Design the piece that holds nine round pans, 26 x 3.5 mm, three by three, in an eyeshadow compact's ABS tray. It also hides the tray's inside and is never taken out. A dot of hot melt fixes each pan in its place.

Datum: centre of the tray's inner floor, y rearward, z up. The tray's walls stand at x ±52.85 and y −52.85 at its rim, z 5.2, and close in by 1° toward the floor. In front they step in to y −51.25 over 42.8 mm. At the rear they reach y 58.35 in two ears, whose rims round down to z 4.7 there, and y 52.85 over the 86.3 mm between. From y 54.6 back, bosses fill the ears up to z 4.33 and x ±51; hinge pins end flush there, at y 56.94, z 2.03, and mustn't creep outward. A slot outside each boss runs back to y 57.44.

The shut lid leaves 0.8 mm above z 5.2 over the ears, and 1.8 mm elsewhere. A brush presses with 5 N; the compact is dropped from 1 m. Yearly need: 300,000.

ABS, injection moulded, because it can be welded ultrasonically to the ABS tray with no screws or glue in sight. The outline follows the tray's walls with a 0.2 mm seam, so it fits only one way round.

The wells are 26.3 mm across at the foot, 0.3 mm over the pan, and open upward by 1°. At a pitch of 33 mm, 5.9 mm of flat deck remains between their rounded mouths. The deck lies at z 5.7, 0.5 mm above the rim, and the pans' rims 1.2 mm below it. Each cup has a 1 mm floor that stands on the tray, so the brush doesn't bend the deck. Underneath, it is hollow between the skirt and the cups, which keeps the walls at 1.1 to 1.3 mm.

Sixteen ridges under the skirt, 18 mm long and moulded 0.3 mm high, melt down to 0.1 mm. Their film is about 0.75 mm wide, 216 mm² in all, to hold in a drop. The side skirts run on through the slots, 0.45 mm outside the pins' ends, and keep them in.

CAD program (FreeCAD, mm):

```python
"""Insert."""

import FreeCAD as App
import Part
from FreeCAD import Vector
from math import radians, tan

WIDTH, EAR = 108.5, 5.5  # a square body, with two hinge ears behind it
FRONT, REAR = -WIDTH / 2, WIDTH / 2 + EAR
INNER_R = 0.4
EDGE_R = 0.3
DRAFT = 1
LEAN = tan(radians(DRAFT))
BASE_H, BASE_WALL = 6.5, 1.4
BASE_FLOOR = 1.3
RECESS_W, RECESS_D = 40, 1.6
NOTCH_W = 83.5
PAN_D = 26
PITCH = 33
WELLS = [(column * PITCH, row * PITCH) for row in (-1, 0, 1) for column in (-1, 0, 1)]
DECK_PROUD, SEAM = 0.5, 0.2
DECK_Z = BASE_H + DECK_PROUD - BASE_FLOOR
INSERT_WALL, SKIRT_T = 1.2, 1.3
SKIRT_Z, CUP_FLOOR = 0.1, 1  # the cups stand on the floor, and the skirt is welded down onto it, on a film of melt
RIDGE_W, RIDGE_H, RIDGE_L, RIDGE_PITCH = 0.5, 0.3, 18, 22  # energy directors under the skirt, four a side
WELL_D = PAN_D + 0.3
AXIS_Y = (REAR + WIDTH / 2 - BASE_H * LEAN) / 2
SKIRT_END = AXIS_Y + 0.3


def tapered(width, depth, height, centre):
    """A block on a rectangle around centre, narrowing upward, or downward if height is negative."""
    x, y, h = width / 2, depth / 2, abs(height)
    x2, y2 = x - h * LEAN, y - h * LEAN
    wedge = Part.makeWedge(-x, 0, -y, -y2, -x2, x, h, y, y2, x2)
    return wedge.rotated(Vector(0, 0, 0), Vector(1, 0, 0), 90 if height > 0 else -90).translated(centre)


def drafted(inset, z0, z1):
    """The outline of the base, with thumb recess and hinge notch, moved in by inset at z0.
    The prism narrows toward z1, and its upright edges are rounded."""
    prism = tapered(WIDTH - 2 * inset, WIDTH + EAR - 2 * inset, z1 - z0, Vector(0, EAR / 2, z0))
    far = inset + abs(z1 - z0) * LEAN
    for y, width, depth in ((FRONT, RECESS_W, RECESS_D), (REAR, NOTCH_W, EAR)):
        gap = tapered(width + 2 * far, 2 * (depth + far), z0 - z1, Vector(0, y, z1))
        prism = prism.cut(gap)
    upright = [edge for edge in prism.Edges if abs(edge.tangentAt(edge.FirstParameter).z) > 0.9]
    return prism.makeFillet(INNER_R, upright)


def edges_at(shape, z):
    """The edges of the shape that lie at height z."""
    return [edge for edge in shape.Edges if all(abs(vertex.Z - z) < 1e-4 for vertex in edge.Vertexes)]


def at_wells(shape):
    """A copy of the shape at every well."""
    return [shape.translated(Vector(x, y, 0)) for x, y in WELLS]


def ridges():
    """The insert's energy directors as moulded. The weld melts off their tips until the cups stand on the floor."""
    middle = WIDTH / 2 - BASE_WALL - SEAM - SKIRT_T / 2
    corners = [
        Vector(middle + x, -RIDGE_L / 2, SKIRT_Z + z)
        for x, z in ((-RIDGE_W / 2, 0), (0, -RIDGE_H), (RIDGE_W / 2, 0))
    ]
    ridge = Part.Face(Part.makePolygon(corners + corners[:1])).extrude(Vector(0, RIDGE_L, 0))
    ring = []
    for side in range(4):
        for place in (-1.5, -0.5, 0.5, 1.5):
            # At the front, the middle pair steps in with the thumb recess
            step = RECESS_D if side == 3 and abs(place) < 1 else 0
            ring.append(
                ridge.translated(Vector(-step, place * RIDGE_PITCH, 0))
                .rotated(Vector(0, 0, 0), Vector(0, 0, 1), 90 * side)
            )
    return ring


inset, under_z = BASE_WALL + SEAM, DECK_Z - INSERT_WALL
cup_r = WELL_D / 2 + INSERT_WALL
cups = at_wells(Part.makeCone(cup_r - under_z * LEAN, cup_r, under_z))

# The room between skirt and cups
hollow = drafted(inset + SKIRT_T - under_z * LEAN, 0, under_z).cut(cups)
hollow = hollow.makeFillet(EDGE_R, edges_at(hollow, under_z))

well_h = DECK_Z - CUP_FLOOR
well = Part.makeCone(WELL_D / 2, WELL_D / 2 + well_h * LEAN, well_h, Vector(0, 0, CUP_FLOOR))
well = well.makeFillet(INNER_R, edges_at(well, CUP_FLOOR))

body = drafted(inset, DECK_Z, SKIRT_Z)
body = body.makeFillet(EDGE_R, edges_at(body, DECK_Z))
body = body.fuse(cups).removeSplitter().cut(at_wells(well)).cut(hollow).removeSplitter()

# The mouths of the wells
mouths = [
    edge for edge in edges_at(body, DECK_Z)
    if isinstance(edge.Curve, Part.Circle) and edge.Curve.Radius > WELL_D / 2
]
body = body.makeFillet(EDGE_R, mouths)

# In the ears only the side skirts run on, past the ends of the pins
for y, width in ((WIDTH / 2 - SEAM, WIDTH - 2 * (inset + INSERT_WALL)), (SKIRT_END, WIDTH)):
    body = body.cut(Part.makeBox(width, EAR, DECK_Z, Vector(-width / 2, y, under_z - DECK_Z)))

# As welded
floor = Part.makeBox(2 * WIDTH, 2 * WIDTH, 1, Vector(-WIDTH, -WIDTH, -1))
body = body.fuse(ridges()).cut(floor)

result = body.removeSplitter()
Part.show(result)
```
